This piece closes an opening in the rear wall of a robot's base, where the cabinet's cable meets the leads inside. Positions are from its centre, x across and y up.
- It lies in a rebate of 153.3 x 171.3 mm at its floor, with R10.6 corners, round a window of 140 x 146 mm. The wall has M4 threads at x ±56, y ±80.
- Outside, it takes the cable's hood: four M5 screws at x ±67, y ±43.
- Two connector inserts sit against its back, with ears 3 mm thick and holes for M3. Signals: x ±38.75, y 4 and 31. Power: x ±52, y -4 and -31.
- The inserts' bodies, 66.5 x 30 mm at y 17.5 and 93 x 30 mm at y -17.5, must stand through to meet the plugs.
- It takes the force of plugging by hand, in a dry hall.
- 500 a year.

The panel has to hold two inserts from behind and a hood from in front, and still come out of its rebate. A 6 mm plate of 6061-T6 does this. It is 152 x 170 mm, which leaves about 0.6 mm of play all round.

The outline and openings are flat work, so they are laser-cut; threads and countersinks follow. One cut-out serves both inserts. Its edge steps round the eight M3 threads, so that each keeps at least 2.5 mm of metal beside it.

A recess of 128 x 86 mm is milled 3 mm deep into the outer face. The 3 mm left behind it takes an M3 x 6 screw through a 3 mm ear without the tip standing out. The hood's M5 threads lie outside the recess's rounded corners and keep the full 6 mm. The four M4 holes are countersunk, so their heads lie flush.

The model, in CadQuery:

```python
"""Rear panel."""

import cadquery as cq


def corners(dx, dy, centre=(0, 0)):
    """The four corners of a rectangular hole pattern."""
    return [(centre[0] + i * dx / 2, centre[1] + j * dy / 2) for i, j in ((1, 1), (-1, 1), (-1, -1), (1, -1))]


CLEAR = {2.5: 2.9, 3: 3.4, 4: 4.5, 5: 5.5, 6: 6.6, 8: 9, 10: 11, 14: 15.5}
PANEL_W = 152
PANEL_H = 170
PANEL_R = 10
PANEL_T = 6
PANEL_SCREWS, HOOD_HOLES, HOOD_SCREW = corners(112, 160), corners(134, 86), 5
PANEL_RECESS, PANEL_RECESS_DEPTH = (128, 86, 10), 3
PANEL_STEPS = [(34, 36), (34, 26.5), (43, 26.5), (43, 8), (34, 8), (34, 0), (47.5, 0), (47.5, -8.5), (57, -8.5), (57, -27), (47.5, -27), (47.5, -37)]
SIGNAL_INSERT, POWER_INSERT, INSERT_ROWS = (77.5, 17.5), (104, -17.5), 27  # screw spacing and height of sizes 16B and 24B, EN 175301-801
INSERT_HOLES = [hole for spacing, z in (SIGNAL_INSERT, POWER_INSERT) for hole in corners(spacing, INSERT_ROWS, (0, z))]


def sink_d(d):
    return round(2.24 * d + 0.1, 1)


def rounded(w, h, r):
    return cq.Sketch().rect(w, h).vertices().fillet(r)


def panel_cutout():
    points = PANEL_STEPS + [(-x, y) for x, y in reversed(PANEL_STEPS)]
    return cq.Sketch().polygon(points + points[:1]).vertices().fillet(2)


panel = (
    cq.Workplane("XY")
    .placeSketch(rounded(PANEL_W, PANEL_H, PANEL_R))
    .extrude(PANEL_T)
    .faces(">Z")
    .workplane(origin=(0, 0, PANEL_T))
    .placeSketch(rounded(*PANEL_RECESS))
    .cutBlind(-PANEL_RECESS_DEPTH)
    .placeSketch(panel_cutout())
    .cutThruAll()
    .pushPoints(PANEL_SCREWS)
    .cskHole(CLEAR[4], sink_d(4), 90)
    .pushPoints(HOOD_HOLES)  # for the hood of the controller's cable
    .hole(HOOD_SCREW)
    .pushPoints(INSERT_HOLES)
    .hole(3)
)

result = panel
```
